The rod links a hollow spline shaft to the sleeve that carries a gripper finger, and it passes air of -80 to +100 kPa. Heights count from the sleeve's top face: the sleeve has an M5 port with a 7.4 mm O-ring recess, a 5.2 mm throat 2 mm deep and thread down to -6.2 mm, with another part's tip at -6.7 mm, while the shaft's shoulder sits at +20 mm and its end, 5 m6 with a 2 mm bore, reaches 7 mm down from there. The rod's upper end moves in a 9.8 mm bore, carries a 7.3 mm spring and stops against a 7.7 mm step, the finger pushes sideways with 2.9 N at -59 mm, and we need 1,600 a year.

Drawn hexagon bar, 8 mm across flats, settles most of this. Its 9.2 mm corners clear the 9.8 mm bore, its flats just cover the 7.4 mm recess, its top seats the spring and meets the step, and a spanner can hold it below that bore.

The lower end is a male M5, 6.3 mm long, which stays 0.4 mm off the part below. It has no relief groove: the thread runs out on the full shank, inside the sleeve's throat. That matters, because this is the weakest section. Round a 2 mm bore, bending gives 2.9 x 59 / 6.0 = 29 MPa, and tightening to 1 N m adds about 105 MPa. Stainless 303 carries that and turns well.

The upper end is reamed to 4.98 H7, 7.3 mm deep, so the shaft presses in until its shoulder seats.

CAD program (CadQuery, mm):

```python
"""Rod."""

import math

import cadquery as cq

PORT_D = 5
AIR_D = 2
STUB_L = 6.3
STUB_LEAD = 0.6
BREAK = 0.3  # lead-ins and broken edges
PRESS = 0.02  # a hole for a pressed m6 pin or shaft is reamed so much under size
ROD_AF, ROD_CORNERS, ROD_L = 8, 9.5, 20  # its chamfers run out at that diameter
SPLINE_END_D = 5
SEAT_D, SEAT_L, SEAT_CORE, SEAT_DRILLED, SEAT_BREAK = SPLINE_END_D - PRESS, 7.3, 4.8, 8, 0.2  # for the shaft's ends


def section(*points):
    """Half the section of a round piece, from (diameter, z) corners."""
    return cq.Workplane("XZ").polyline([(d / 2, z) for d, z in points]).close()


def hexagon(across_flats, z=0):
    return cq.Workplane("XY").workplane(offset=z).polygon(6, across_flats / math.cos(math.pi / 6))


def stub(length):
    """Corners of a male M5 end, from its tip up to the shoulder at z = 0."""
    return [(PORT_D - 2 * STUB_LEAD, -length), (PORT_D, STUB_LEAD - length), (PORT_D, 0)]


def shaft_seat(z, way):
    """Half the section of the reamed seat for an end of the spline shaft, from the face at z inward."""
    corners = [(0, 0), (SEAT_D + 2 * SEAT_BREAK, 0), (SEAT_D, SEAT_BREAK), (SEAT_D, SEAT_L), (SEAT_CORE, SEAT_L), (SEAT_CORE, SEAT_DRILLED), (0, SEAT_DRILLED)]
    return section(*[(d, z + way * depth) for d, depth in corners])


rod = (
    section((0, -STUB_L), *stub(STUB_L), (ROD_AF + BREAK, 0), (ROD_CORNERS, BREAK), (ROD_CORNERS, ROD_L - BREAK),
            (ROD_CORNERS - 2 * BREAK, ROD_L), (0, ROD_L))
    .revolve(360, (0, 0, 0), (0, 1, 0))
    .intersect(hexagon(ROD_AF).extrude(ROD_L, both=True))
    .cut(shaft_seat(ROD_L, -1).revolve(360, (0, 0, 0), (0, 1, 0)))
    .faces("<Z")
    .workplane()
    .hole(AIR_D)
)

result = rod
```
